Your part closes the back of a small worm gearbox and carries the rear end of its output shaft. The gearbox swings a welding torch to and fro, is packed with grease and has to keep dust out. 300 a year.

Datum: the case's back face, on the shaft's axis; depths go into the case. The case has a 27 mm bore. The bearing, 10 x 22 x 6, is pressed on the shaft and sits from 2 to 8 deep; the shaft ends at 2. Its outer ring must be free to slide in, and a shim, 18 x 22 and 0.1 to 0.4 thick, goes behind it to take out end play. A turning hub, 21 across, comes to 9.5 deep. Outside, a mounting strip 4 thick starts 20.5 to one side of the axis. At peak the bearing brings 400 N sideways and the shaft 120 N endways.

The bearing must be in line with the bore, so spigot and seat are turned from 6061 in one chucking. The spigot is 26.98 in diameter, 0.02 under the bore, and 8 long. It holds the bearing over its full width, with 2.5 of wall round it, and ends 1.5 before the turning hub.

The seat is 22.01, so the outer ring slides. Its floor lies 1.8 deep, which leaves 0.2 for a middling shim. Inside the shim, an 18 mm recess goes 1 further down and keeps the inner ring and the shaft's end from rubbing.

The rim is 40 across and 3 thick, and passes the mounting strip with 0.5 to spare. Three M3 screws on a 33 circle take the 120 N, 40 N each. There is no gasket: the long, close spigot and a flat joint hold grease, which doesn't run as oil would.

The model, in FreeCAD:

```python
"""Case lid."""

import FreeCAD as App
import Part
from FreeCAD import Vector
from math import cos, radians, sin

CLEAR = {2.5: 2.9, 3: 3.4, 4: 4.5, 5: 5.5, 6: 6.6, 8: 8.5, 10: 10.5}
slip = 0.02
bearing_fit = 0.01  # k6 journals and H7 seats: one ring of a bearing is tight, the other slides
lead_in = 0.5
REAR_BEARING = (10, 22, 6)
wheel_room_d = 27
SHIM = (18, 22, 0.2)
lid_d, lid_t, lid_spigot, lid_pcd, LID_ANGLES = 40, 3, 8, 33, (60, 180, 300)


def polar(r, angle):
    return r * cos(radians(angle)), r * sin(radians(angle))


def turned(corners):
    """An outline of (radius, z) corners, revolved about z."""
    points = [Vector(r, 0, z) for r, z in corners]
    outline = Part.makePolygon(points + points[:1])
    return Part.Face(outline).revolve(Vector(0, 0, 0), Vector(0, 0, 1), 360)


def housing(bearing):
    return bearing[1] + bearing_fit


def stepped(*steps):
    """The outline from a shaft's end: (diameter, from z, to z) for each step, each with its lead-in at "from"."""
    corners = []
    for d, start, end in steps:
        way = 1 if end > start else -1
        corners += [(d / 2 - lead_in, start), (d / 2, start + way * lead_in), (d / 2, end)]
    return corners


LID_OUTLINE = [*stepped((wheel_room_d - slip, lid_spigot, 0)), (lid_d / 2, 0), (lid_d / 2, -lid_t)]
lid_floor = lid_spigot - REAR_BEARING[2] - SHIM[2]
LID_POCKET = [(housing(REAR_BEARING) / 2 + lead_in, lid_spigot), (housing(REAR_BEARING) / 2, lid_spigot - lead_in), (housing(REAR_BEARING) / 2, lid_floor), (SHIM[0] / 2, lid_floor), (SHIM[0] / 2, lid_floor - 1)]

lid = turned([*LID_OUTLINE, (0, -lid_t), (0, LID_POCKET[-1][1]), *LID_POCKET[::-1]])
for x, z in (polar(lid_pcd / 2, a) for a in LID_ANGLES):
    lid = lid.cut(Part.makeCylinder(CLEAR[3] / 2, lid_t + 2, Vector(x, -z, -lid_t - 1)))

result = lid
Part.show(result)
```
